Design the gear that turns a toy-sized motor's motion through a right angle and passes it on. It spins on a fixed 2 mm steel pin. Heights are from the motor's axis, which meets the pin squarely.
- Input: an 8-tooth pinion, module 0.5, tip radius 2.63 mm, lying 4.95 to 9.55 mm from the pin's axis. Reduce by 3, on the lower side.
- Output: a 36-tooth spur gear, module 0.5, 20 degrees, profile shift -0.4, with its axis 11.25 mm away, at heights -1.15 to 0.85. Reduce by 4. Its hub, 7.8 mm across, reaches down to -1.8.
- A boss about 4.5 mm across takes the thrust at -5.85. Another gear starts at +1.5.
- Up to 3,200 rpm; 0.005 N m at stall; greased.
- 20,000 a year.

The ratios fix 24 face teeth and a 9-tooth pinion. I mould both as one piece in acetal, which runs on the steel pin without a bush, in a bore with 0.12 mm of play.

The face teeth stand 1.1 mm high between radii of 5.8 and 6.8 mm, on a disc whose face is at -2.75. That leaves 0.12 mm under the input pinion's tips. The teeth's outer ends pass the output gear's hub by 0.55 mm.

The small pinion runs from the disc up to 1.35, so it covers the output gear's whole width. A profile shift of 0.4 thickens its roots. At stall its teeth carry 0.005 / 0.00225 = 2.2 N, which is little.

Input thrust pushes the gear down. Its hub ends at -5.8, only 0.05 mm off the boss, so that the face teeth stay in mesh. The hub is 7 mm across, wider than the boss, and the moulding gate sits on the free rim.

CAD program (CadQuery, mm):

```python
"""Crown gear."""

import math
import cadquery as cq

RUN_PLAY = 0.12
PIN_D = 2
PIN_LEAD = 0.25
MODULE, PRESSURE_ANGLE, BACKLASH = 0.5, 20, 0.05
CROWN_TEETH = 24
CROWN_PINION = (9, 0.4, 0.95, 1.4)
CROWN_R, CROWN_TOOTH_H = (5.8, 6.8), 1.1
CROWN_HUB_D = 7  # wider than the boss that it runs on, so that the gate's stub stands free
CROWN_ROOT_W, CROWN_TIP_W = (1, 1.56), (0.43, 0.24)  # at the inner and the outer end of a tooth
CROWN_Z = (-5.8, -3.95, -2.75, 1.35)  # hub, disc, its face, top of the pinion


def gear_outline(z, teeth, shift, addendum, dedendum):
    """Involute teeth, with a gap at +x."""
    angle = math.radians(PRESSURE_ANGLE)
    pitch = MODULE * teeth / 2
    base, tip, root = pitch * math.cos(angle), pitch + MODULE * (addendum + shift), pitch + MODULE * (shift - dedendum)
    involute = lambda a: math.tan(a) - a
    half = (MODULE * (math.pi / 2 + 2 * shift * math.tan(angle)) - BACKLASH / 2) / (2 * pitch) + involute(angle)
    middle = (base + tip) / 2

    def flank(k, r, side):
        a = math.pi / teeth + 2 * math.pi * k / teeth + side * (half - involute(math.acos(min(1, base / r))))
        return r * math.cos(a), r * math.sin(a)

    outline = cq.Workplane("XY", origin=(0, 0, z)).moveTo(*flank(0, root, -1))
    for k in range(teeth):
        outline = (
            outline.lineTo(*flank(k, base, -1))
            .threePointArc(flank(k, middle, -1), flank(k, tip, -1))
            .lineTo(*flank(k, tip, 1))
            .threePointArc(flank(k, middle, 1), flank(k, base, 1))
            .lineTo(*flank(k, root, 1))
        )
        if k < teeth - 1:
            outline = outline.lineTo(*flank(k + 1, root, -1))
    return outline.close()


def tooth_section(root, tip):
    return [(-root / 2, 0), (root / 2, 0), (tip / 2, CROWN_TOOTH_H), (-tip / 2, CROWN_TOOTH_H)]


def crown_tooth():
    inner, outer = (tooth_section(root, tip) for root, tip in zip(CROWN_ROOT_W, CROWN_TIP_W))
    return (
        cq.Workplane("YZ", origin=(CROWN_R[0], 0, 0))
        .polyline(inner)
        .close()
        .workplane(offset=CROWN_R[1] - CROWN_R[0])
        .polyline(outer)
        .close()
        .loft(ruled=True)
    )


hub, disc, face, top = CROWN_Z
tooth = crown_tooth().translate((0, 0, face))

gear = (
    cq.Workplane("XY", origin=(0, 0, disc))
    .circle(CROWN_R[1] + 0.15)
    .extrude(face - disc)
    .faces("<Z")
    .workplane()
    .circle(CROWN_HUB_D / 2)
    .extrude(disc - hub)
)
for k in range(CROWN_TEETH):
    gear = gear.union(tooth.rotate((0, 0, 0), (0, 0, 1), (k + 0.5) * 360 / CROWN_TEETH))
gear = gear.union(gear_outline(face, *CROWN_PINION).extrude(top - face))
gear = gear.faces(">Z").workplane(origin=(0, 0, 0)).hole(PIN_D + RUN_PLAY)
gear = gear.edges("%CIRCLE").filter(lambda e: e.IsClosed() and e.radius() < PIN_D).chamfer(PIN_LEAD)

result = gear
```
